This part links a cylinder's piston rod to a sliding plate, so that thrust passes while the plate sags and tilts. Distances run along the drive line from the front of the plate's web.

- Web: 5 mm thick, with a 12 mm hole. The part passes through from behind and floats 1.5 mm all round.
- A dished washer lies on each side of the web: 17 mm across, 11 mm bore, dish radius 20 centred 20.5 mm from its flat side.
- A domed disc, 2.5 mm thick, sits on the part's front end, 1 mm before the web. An M6x30 screw holds it with about 5 kN.
- Total end play 0.03 ±0.01 mm; plates vary.
- Piston rod: female M6, 10 mm deep, to be locked without turning the piston.
- Thrust 105 N both ways, tilt 0.7 degrees.
- 0 to 50 °C, dry; 2,000 a year.

The screw's clamp, not the thrust, sets the material. The neck is 9 mm, to float in the 12 mm hole, and after bore and chamfer its front end is a ring of 21.2 mm². At 5 kN that is 236 MPa, so I turn it from hardened and tempered 42CrMo4 and zinc plate it.

The neck is 7.03 mm long: 5 of web, 1 at each end, and the play. Its end is ground in steps of 0.02 mm, and each plate gets the length that suits it.

Behind the neck an 18 mm flange carries a dome of radius 20, matching the washer, so it rocks without needing more play. Neck and dome are cut in one chucking.

An M6 thread runs through the sleeve. At 18.5 mm overall, 9 mm of the screw is left for the piston rod. The 14 mm tail tightens against the rod's end like a locknut, by two flats for a 12 mm spanner.

A long screw sets the tail's length of 8.5 mm. An M6x30 may measure 30.42 mm, so with a tail of 7.5 mm up to 10.4 mm would stand out and bottom in the rod's 10 mm of thread before the tail seats. With 8.5 mm, 9.4 mm at most stands out, and the tail locks.

CAD program (OpenSCAD, mm):

```openscad
// Coupling sleeve. The neck's end lies at z = 0, where the disc is clamped to it.

$fn = 96;
eps = 0.01;

LEAD_IN = 0.3;
M6 = 6;
M6_CLEAR = 6.6;
YOKE_T = 15;
RECESS_DEPTH = 10;
END_PLAY = 0.03;  // +-0.01: necks are ground in steps of 0.02, and each yoke is gauged and takes the one that suits it
DOME_R = 20;
DOME_STEPS = 24;
DISC_D = 18;
NECK_D = 9;
WASHER_RISE = 1;  // from its flat side to the neck's end
DOME_CENTRE = sqrt(pow(DOME_R, 2) - pow(NECK_D / 2, 2));  // beyond each end of the neck
NECK_L = YOKE_T - RECESS_DEPTH + 2 * WASHER_RISE + END_PLAY;
RUN_OUT = 1;  // plain bore in the neck, which clears the end of the screw's thread
DRILL_ANGLE = 118;
FLANGE_T = 3;  // as wide as the disc
TAIL_D = 14;
TAIL_L = 8.5;  // locks against the piston rod's end before the longest M6x30 bottoms in its thread
TAIL_FLATS = 12;
FLATS_L = 6;  // for a 12 mm spanner
SLEEVE_L = NECK_L + FLANGE_T + TAIL_L;
SIDES = [-1, 1];

// How far the coupling's domes have fallen back from the neck's end at diameter d.
function dome_fall(d) = DOME_CENTRE - sqrt(pow(DOME_R, 2) - pow(d / 2, 2));

flange_back = TAIL_L - SLEEVE_L;

module body() {
    // From the neck's root to the flange's rim
    dome = [
        for (i = [0:DOME_STEPS])
            let (d = NECK_D + (DISC_D - NECK_D) * i / DOME_STEPS)
            [d / 2, -NECK_L - dome_fall(d)]
    ];
    rotate_extrude()
        polygon(concat(
            [[0, 0], [NECK_D / 2 - LEAD_IN, 0], [NECK_D / 2, -LEAD_IN]],
            dome,
            [
                [DISC_D / 2, flange_back + LEAD_IN],
                [DISC_D / 2 - LEAD_IN, flange_back],
                [TAIL_D / 2, flange_back],
                [TAIL_D / 2, -SLEEVE_L + LEAD_IN],
                [TAIL_D / 2 - LEAD_IN, -SLEEVE_L],
                [0, -SLEEVE_L]
            ]
        ));
}

module bore() {
    run_out_cone = (M6_CLEAR - M6) / 2 / tan(DRILL_ANGLE / 2);
    rotate_extrude()
        polygon([
            [0, eps],
            [M6_CLEAR / 2, eps],
            [M6_CLEAR / 2, -RUN_OUT],
            [M6 / 2, -RUN_OUT - run_out_cone],
            [M6 / 2, -SLEEVE_L + LEAD_IN],
            [M6 / 2 + LEAD_IN + eps, -SLEEVE_L - eps],
            [0, -SLEEVE_L - eps]
        ]);
}

difference() {
    body();
    // M6 right through
    bore();
    // Spanner flats
    for (s = SIDES)
        translate([s * (TAIL_FLATS + TAIL_D) / 2, 0, -SLEEVE_L - eps])
            linear_extrude(FLATS_L + eps)
                square(TAIL_D, center = true);
}
```
